In a robot's shoulder drive a shaft joins the motor's rotor to the gear's wave generator and to a holding brake, at up to 3.6 N m and about 1,070 rpm. Taking the rear face of the front bearing as zero and counting toward the brake, the wave generator (22 mm bore) sits from -23 to -9 mm, the sealed bearings (25 × 37 × 7 mm, inner rings about 28.2 mm across) from -7 to 0 and from 39.5 to 46.5, the rotor (28 mm bore) from 6.5 to 34.5, the brake's disc (24 mm bore) from 48.5 to 59.5 and the encoder's (24 mm bore) from there to 64.5. Wave generator and brake disc have a flat in their bores 10.55 mm from the centre, a retainer bored 33.5 mm lies just behind the front bearing, a standard 19 mm cup plug keeps the gear's grease out of the shaft's bore, and 60 shafts are needed a year.

Everything on this shaft runs on two bearings, so their 25 mm journals are ground in one set-up on a turned C45 blank. A 30 mm collar between front bearing and rotor locates both and passes inside the retainer with 1.75 mm to spare. At full width it would be too wide for the bearing, though: inside a 0.3 mm chamfer its face would be 29.4 mm across, reach 0.6 mm past the inner ring and rub on the seal. So the collar's first 1 mm behind the bearing is turned down to 27.5 mm. Inside the same chamfer that leaves a face 26.9 mm across, which ends 0.65 mm short of the inner ring's edge.

The seats for rotor, wave generator and discs are 0.05 mm under their bores, which leaves room for adhesive. The flats at both ends, 10.5 mm from the centre, carry the torque of gear and brake, so the bond there isn't alone.

The 19 mm bore fits the plug and takes out about 0.19 kg. The thinnest places are the walls under the flats, 1.0 mm. As a closed tube the front one sees 3,600 / (2 × 329 mm² × 1.0 mm) = 5.5 MPa, which is little for this steel.

The model, in CadQuery:

```python
"""Rotor shaft size 32. Z runs toward the brake, and the front bearing's rear face is at 76."""

import cadquery as cq

roller_z, roller_w = 7, 13
cup_l, wave_w = 44, 14
stack, winding, winding_gap = 28, 4, 2.5
BOND_LINE = 0.1
ADAPTER_T = 3
PLATE_T = 8
CUP_FLOOR = 9
SHAFT_BEARING, SHAFT_BORE, WAVE_SEAT, ROTOR_SEAT, TAIL_SEAT, SHAFT_FLAT = (25, 37, 7), 19, 22, 28, 24, 10.5
COLLAR_STEP_D, COLLAR_STEP_L = 27.5, 1  # behind the front bearing, where the collar may touch only the inner ring
COLLAR_D = 30
BRAKE_T = 11
edge = 0.3  # lead-in chamfer

# Along the axis: flexspline's boss, motor's front plate, rotor stack, motor cup's floor and brake
boss = roller_z + roller_w + ADAPTER_T
plate = boss + cup_l + 1
stack_z = plate + PLATE_T + winding_gap + winding
floor = plate + PLATE_T + winding_gap + stack + 2 * winding + 1
brake = floor + CUP_FLOOR

start, collar, end = plate - 1 - wave_w, plate + PLATE_T, brake + BRAKE_T + 5
step_end = collar + COLLAR_STEP_L

# radii
bore, journal, step, rim = SHAFT_BORE / 2, SHAFT_BEARING[0] / 2, COLLAR_STEP_D / 2, COLLAR_D / 2
nose, seat, tail = ((d - BOND_LINE / 2) / 2 for d in (WAVE_SEAT, ROTOR_SEAT, TAIL_SEAT))

outline = [
    (bore, start + edge), (bore + edge, start),
    (nose - edge, start), (nose, start + edge),
    (nose, plate - 1),
    (journal - edge, plate - 1), (journal, plate - 1 + edge),
    (journal, collar),
    (step - edge, collar), (step, collar + edge),
    (step, step_end),
    (rim - edge, step_end), (rim, step_end + edge),
    (rim, stack_z - edge), (rim - edge, stack_z),
    (seat, stack_z),
    (seat, floor - edge), (seat - edge, floor),
    (journal, floor),
    (journal, brake),
    (tail, brake),
    (tail, end - edge), (tail - edge, end),
    (bore + edge, end), (bore, end - edge),
]
shaft = cq.Workplane("XZ").polyline(outline).close().revolve(360, (0, 0), (0, 1))

for low, high in ((start, plate - 1), (brake, end)):  # flats, which drive the wave generator and the brake's hub
    shaft = shaft.cut(
        cq.Workplane("XY", origin=(SHAFT_FLAT, 0, low))
        .box(journal, 4 * journal, high - low, centered=(False, True, False))
    )

result = shaft
```
